Each end of an open toothed belt has to be gripped on the carriage of a slide. The belt is 9 mm wide, has round 3GT teeth at 3 mm pitch, and lies with its smooth back against an upright steel plate. It is 1.27 mm thick between its teeth, which stand 1.14 mm high.

- The plate is 2 mm thick and 20 mm high, with the belt along its middle. It has two 3.2 mm holes in line, 6.4 mm above and below the belt's middle, for M3 screws from the far side.
- Along the belt, the plate ends 18 mm beyond the holes on the side where the belt runs off. The belt's cut end lies 9 mm from them on the other side.
- The belt's other run passes 16 mm from the plate, and nothing may touch it.
- The belt end pulls with up to 210 N, and the pull rises and falls with every stroke. It must not creep.
- Users change the belt themselves.
- Two in each slide, 10,000 a year.

Friction alone could creep under a changing pull, so the part holds the belt by its teeth. Six grooves share 210 N, which is 35 N a tooth.

The grooves run straight across, so the toothed shape can be extruded in 6063-T6 and sawn to 20 mm, the plate's height. Only two M3 threads remain to be made. They lie 6.4 mm from the middle, so the screws pass the 9 mm belt with 0.4 mm to spare and the belt needs no holes.

The block is 18.8 mm long and 5.4 mm thick. An M3 x 8 screw, after the plate and the belt, reaches about 4.7 mm into it and doesn't come out on the other side. With the belt in place, the block's back stands 6.7 mm from the plate, over 9 mm from the other run. Two screws free the belt's end.

The model, in build123d:

```python
"""Belt stopper."""

import math
from build123d import *

TOOTH_PITCH = 3
GROOVE_DEEP, GROOVE_R, GROOVE_MOUTH = 1.28, 0.9, 2.3
YOKE_H = 20
GRIP_TEETH = 6
GRIP_L = 18.8
GRIP_T = 5.4
GRIP_SCREW_Z = 6.4
SIDES = (1, -1)


def sideways(x, y, z, way=1):
    """A place whose z axis points along y, through the block's thickness."""
    return Location((x, y, z), (-90 * way, 0, 0))


def groove():
    """One tooth's groove; its mouth lies on x = 0 and it sinks toward -x."""
    middle = GROOVE_R - GROOVE_DEEP
    flank = (middle - GROOVE_R * math.sin(math.radians(20)), GROOVE_R * math.cos(math.radians(20)))
    with BuildSketch() as shape:
        with BuildLine():
            Polyline(flank, (0, GROOVE_MOUTH / 2), (0.2, GROOVE_MOUTH / 2), (0.2, -GROOVE_MOUTH / 2), (0, -GROOVE_MOUTH / 2), (flank[0], -flank[1]))
            ThreePointArc((flank[0], -flank[1]), (-GROOVE_DEEP, 0), flank)
        make_face()
    return shape.sketch


def stopper_section():
    """The toothed profile; the belt's lands lie on y = 0."""
    with BuildSketch() as section:
        Rectangle(GRIP_L, GRIP_T, align=(Align.CENTER, Align.MIN))
        fillet(section.vertices().group_by(Axis.Y)[-1], 0.6)
        with GridLocations(TOOTH_PITCH, 0, GRIP_TEETH, 1):
            add(groove(), rotation=-90, mode=Mode.SUBTRACT)
    return section.sketch


with BuildPart() as stopper:
    extrude(stopper_section(), amount=YOKE_H / 2, both=True)
    with Locations(*[sideways(0, 0, side * GRIP_SCREW_Z) for side in SIDES]):
        Hole(1.5)

result = stopper.part
```
